A round cap covers the head of a robot's lamp tower and comes off whenever the air filter is washed. This piece gives the thin cap something to be screwed by. Datum: the tower's axis and the upper face of the head plate.
- Cap: spun aluminium 5052, 2 mm thick, 256 mm inside, about 1 kg with its sensors. Its wall passes the head plate and ends 27 mm below the datum.
- Head plate: 254 mm across and 5 mm thick, with three 5 mm holes at radius 116, at 90°, 210° and 330°. Screws come from below.
- Air slots in the head plate must stay open. They reach from radius 106 to 119, centred at 30°, 60°, 150°, 180°, 270° and 300°, each 46 mm long.
- No visible fastening on the cap.
- 300 a year.

The piece is welded inside the cap, so it is the same alloy, 5052, and gets its paint with it. It is laser cut flat from 5 mm plate, and the bevel for the weld is milled afterwards.

A full ring, rather than three loose lugs, keeps the thin wall round and sets the three threads in one cut. Its outside is 255.7 mm. That leaves 0.15 mm all round for the scatter of a spun wall, and still a gap narrow enough to weld.

The weld can only be laid from the cap's open end, on the ring's underside. There the head plate comes within 1 mm of the wall, so a bead with 2 mm legs on a square edge would hold the cap 1 mm off the plate. The ring therefore has a 2 mm bevel at 45° round its lower outer edge; the weld lies in the bevel and is dressed flush.

The ring is only 4.5 mm wide, from radius 123.35 outward, so it stays more than 4 mm clear of the air slots. It widens only at the screws, into lugs 18 mm wide that fall between the slots.

Each lug is tapped M4. Five millimetres gives seven pitches, which stands up to a cap that is taken off often, and no nut can get lost inside.

CAD program (FreeCAD, mm):

```python
"""Cap ring."""

import FreeCAD as App
import Part
from FreeCAD import Vector
from math import cos, radians, sin

SHEET = 2
HEAD_T = 5
CAP_D = 260
CAP_SCREW_R = 116
WELD_BEVEL = 2  # the weld to the cap lies in it, clear of the head plate


def ring(r, count, start=0):
    return [Vector(r * cos(radians(start + 360 * k / count)), r * sin(radians(start + 360 * k / count)), 0) for k in range(count)]


def holes(shape, spots, d, depth):
    return shape.cut([Part.makeCylinder(d / 2, depth, spot) for spot in spots])


CAP_SCREW_SPOTS = ring(CAP_SCREW_R, 3, 90)

r = CAP_D / 2 - SHEET - 0.15  # room for the scatter of the spun cap

# pads for the screws, left standing in the opening
pad = Part.makeBox(18, 18, HEAD_T, Vector(CAP_SCREW_R + 2 - 9, -9, 0))
pad = pad.makeFillet(3, [e for e in pad.Edges if abs(e.CenterOfMass.z - HEAD_T / 2) < 0.01])
count = len(CAP_SCREW_SPOTS)
pads = [pad.rotated(Vector(0, 0, 0), Vector(0, 0, 1), 90 + 360 * k / count) for k in range(count)]
opening = Part.makeCylinder(r - 4.5, HEAD_T).cut(pads)

rim = Part.makeCylinder(r, HEAD_T).cut(opening)
rim = holes(rim, CAP_SCREW_SPOTS, 4, HEAD_T)  # M4
lower = [e for e in rim.Edges if abs(e.CenterOfMass.z) < 0.01]
rim = rim.makeChamfer(WELD_BEVEL, [max(lower, key=lambda e: e.Length)])  # the lower outer edge

result = rim
Part.show(result)
```
